The middle stage of a conveyor drive turns the power through 90°. This part takes it from a helical wheel and drives a bevel wheel. 3,000 a year. Distances are from the point where the two axes cross.

- Bevel wheel: 38 teeth for a ratio of 38:13, module 3 at the outer end, face 18 mm, pressure angle 20°, spiral 35° right-hand, profile shift −0.3.
- Taper bearings with 30 mm bores: cones from 62 to 82 mm and from 96 to 113 mm. A 1 mm shim, 37 mm across, lies before the first.
- A loose spacer and shim fill the space between the cones.
- Helical wheel: 28 mm bore, from 113 to 133 mm, key 8 x 7 x 18 mm, held by an M12 screw and a 35 mm washer.
- 459 rpm either way, 62 N m continuously, 114 N m at peaks.
- Splashed with gear oil.

Teeth and shaft are one piece. At the small end the 13 teeth have a root only 24.7 mm across, so a separate pinion could not be bored for a 30 mm shaft.

At 114 N m the teeth carry 114 / 0.0166 = 6.9 kN at mid-face, in both directions. 20MnCr5 gives them a hard case over a tough core, and the tooth gaps have fully rounded roots. The blank is turned from bar before the spiral teeth are milled. The gaps are milled right through the head's back. If they ended 3 mm past the teeth's large end, their floors would stop 0.5 mm short of the back, and a thin web would close each gap where the cutter has to run out. Milled through, they still leave a face 37.2 mm across for the 37 mm shim.

The head's back, at 61 mm, is the stop for everything on the shaft. A 0.2 mm deep relief beside it lets the shim lie flat. Beyond the relief the diameters only step down, 30.01 then 28.02 mm, so cones and wheel go on from the free end. That end stops at 132 mm, 1 mm inside the wheel, so the washer clamps wheel, cones, spacer and shims solid against the head.

The keyseat runs out through the end. Between its floor and the M12 thread 4 mm of steel remains.

The part in CadQuery (millimetres):

```python
"""Bevel pinion."""

import cadquery as cq
from math import acos, asin, atan, cos, log, pi, radians, sin, tan

FIRST_WHEEL = dict(teeth=65, module=1.5, helix=-20, shift=0, width=20)
BEVEL_PINION = dict(teeth=13, mate=38, spiral=-35, shift=0.3)
BEVEL_WHEEL = dict(teeth=38, mate=13, spiral=35, shift=-0.3)
BEVEL_MODULE, BEVEL_FACE, BEVEL_ADDENDUM, BEVEL_DEDENDUM = 3, 18, 0.8, 0.97
PRESSURE_ANGLE, BACKLASH = 20, 0.07  # off each tooth: 0.14 on the pitch circles of a pair
CONE_DISTANCE = BEVEL_MODULE * (BEVEL_PINION["teeth"] ** 2 + BEVEL_WHEEL["teeth"] ** 2) ** 0.5 / 2
TAPER_SMALL = dict(bore=30, od=55, width=17, cone=17, cup=13, roller=6, count=19, angle=16)  # 32006
KEYS = {16: (5, 5, 20, 3, 2.3), 22: (6, 6, 25, 3.5, 2.8), 28: (8, 7, 18, 4, 3.3), 30: (8, 7, 32, 4, 3.3), 50: (14, 9, None, 5.5, 3.8),
        75: (20, 12, 50, 7.5, 4.9)}  # DIN 6885: width, height, length, depth in the shaft, depth in the hub
K6 = 0.005
JOURNAL = 30
HEAD_BACK = 61
HEAD_RELIEF = (JOURNAL / 2 - 0.2, 2)
SMALL_CUP = 96
FIRST_SEAT, FIRST_START = 28, SMALL_CUP + TAPER_SMALL["width"]
FIRST_END = FIRST_START + FIRST_WHEEL["width"]
PINION_END = FIRST_END - 1  # 1 mm inside the wheel, so that the washer bears on the wheel and not on the shaft
WHEEL_THREAD = (12, 1.75, 22, 26)
KEY_RUN_OUT = 5


def turned(profile):
    """A body of revolution about z from (radius, height) corners."""
    return cq.Workplane("XZ").polyline(profile).close().revolve(360, (0, 0, 0), (0, 1, 0))


def rectangle(u0, u1, v0, v1):
    return [(u0, v0), (u1, v0), (u1, v1), (u0, v1)]


def radial(r, height):
    """A place on a shaft or shell: z points outward, x along the axis."""
    return cq.Plane(origin=(r, 0, height), xDir=(0, 0, 1), normal=(1, 0, 0))


def keyseat(d, middle, run_out=0):
    width, height, length, depth = KEYS[d][:4]
    return cq.Workplane(radial(d / 2 - depth, middle + run_out / 2)).slot2D(length + run_out, width).extrude(height)


def bevel_angles(gear):
    """Pitch, tip and root cone, in radians."""
    pitch, unit = atan(gear["teeth"] / gear["mate"]), BEVEL_MODULE / CONE_DISTANCE
    return pitch, pitch + unit * (BEVEL_ADDENDUM + gear["shift"]), pitch - unit * (BEVEL_DEDENDUM - gear["shift"])


def bevel_rim(gear):
    """The toothed rim's corners (radius, height from the apex): under the toe, toe, heel, under the heel."""
    pitch, tip, root = bevel_angles(gear)
    under, toe = root - 0.02, CONE_DISTANCE - BEVEL_FACE
    return [(d * sin(a) / cos(a - pitch), d * cos(a) / cos(a - pitch)) for d, a in ((toe, under), (toe, tip), (CONE_DISTANCE, tip), (CONE_DISTANCE, under))]


def bevel_flank(gear, distance, cone, side):
    """A point on one side of a spiral tooth gap with spherical involute flanks; in mid face a tooth lies on +x."""
    teeth, pitch, middle = gear["teeth"], bevel_angles(gear)[0], CONE_DISTANCE - BEVEL_FACE / 2
    pressure = atan(tan(radians(PRESSURE_ANGLE)) / cos(radians(gear["spiral"])))
    base = asin(sin(pitch) * cos(pressure))
    half = (pi / 2 - 2 * gear["shift"] * tan(pressure) + BACKLASH / BEVEL_MODULE) / teeth

    def involute(cone):
        cone = max(cone, base)
        return acos(cos(cone) / cos(base)) / sin(base) - acos(tan(base) / tan(cone))

    def ray(distance, cone, beside=0):
        turn = pi / teeth + tan(radians(gear["spiral"])) * log(distance / middle) / sin(pitch) + beside
        return cq.Vector(sin(cone) * cos(turn), sin(cone) * sin(turn), cos(cone))

    beside, centre = side * (half + involute(cone) - involute(pitch)), ray(distance, pitch)
    flank = ray(distance / ray(distance, cone, beside).dot(centre), cone, beside)
    return flank * (distance / flank.dot(centre))


def bevel_section(gear, distance):
    """A gap's edges at this distance from the apex: down one flank, through the fully rounded root, up the other flank."""
    _, tip, root = bevel_angles(gear)
    foot = root + (BEVEL_DEDENDUM - BEVEL_ADDENDUM) * BEVEL_MODULE / CONE_DISTANCE
    cones = [foot + (tip + 0.02 - foot) * k / 6 for k in range(7)]
    left, right = (cq.Edge.makeSpline([bevel_flank(gear, distance, cone, side) for cone in cones[::side]]) for side in (-1, 1))
    bottom = cq.Edge.makeSpline(
        [left.endPoint(), bevel_flank(gear, distance, root, 0), right.startPoint()],
        tangents=[left.tangentAt(1), right.tangentAt(0)],
    )
    return [left, bottom, right]


def bevel_gap(gear):
    # from 3 mm before the toe to 5 mm past the heel, so that the gap runs out through the head's back
    sections = [bevel_section(gear, CONE_DISTANCE + 5 - (BEVEL_FACE + 8) * (1 - k / 6)) for k in range(7)]
    return cq.Solid.makeLoft(
        [cq.Wire.assembleEdges([*edges, cq.Edge.makeLine(edges[-1].endPoint(), edges[0].startPoint())]) for edges in sections]
    )


def tapped(d, pitch, thread, depth):
    """A blind thread, plain at its major diameter, and the core hole under it."""
    core = (d - pitch) / 2
    return turned([(0, 0), (d / 2, 0), (d / 2, -thread), (core, -thread), (core, -depth), (0, -depth - 0.6 * core)])


FIRST_KEY_AT = FIRST_END - 0.2 - KEYS[FIRST_SEAT][2] / 2  # the end washer shuts it into its open seat


def bevel_pinion_profile():
    rim, journal, seat = bevel_rim(BEVEL_PINION), JOURNAL / 2 + K6, FIRST_SEAT / 2 + 2 * K6
    return [*rim[:3], (rim[2][0] - 2, HEAD_BACK), (journal, HEAD_BACK), (journal, FIRST_START - 2), (seat, FIRST_START - 1),
            (seat, PINION_END - 1), (seat - 0.5, PINION_END)]


profile = bevel_pinion_profile()
gaps = cq.Workplane("XY").polarArray(0, 0, 360, BEVEL_PINION["teeth"]).eachpoint(bevel_gap(BEVEL_PINION))

result = (
    turned([(0, profile[0][1]), *profile, (0, PINION_END)])
    .cut(gaps)
    .cut(turned(rectangle(HEAD_RELIEF[0], JOURNAL, HEAD_BACK, HEAD_BACK + HEAD_RELIEF[1])))
    .cut(keyseat(FIRST_SEAT, FIRST_KEY_AT, run_out=KEY_RUN_OUT))
    .cut(tapped(*WHEEL_THREAD).translate((0, 0, PINION_END)))
)
```
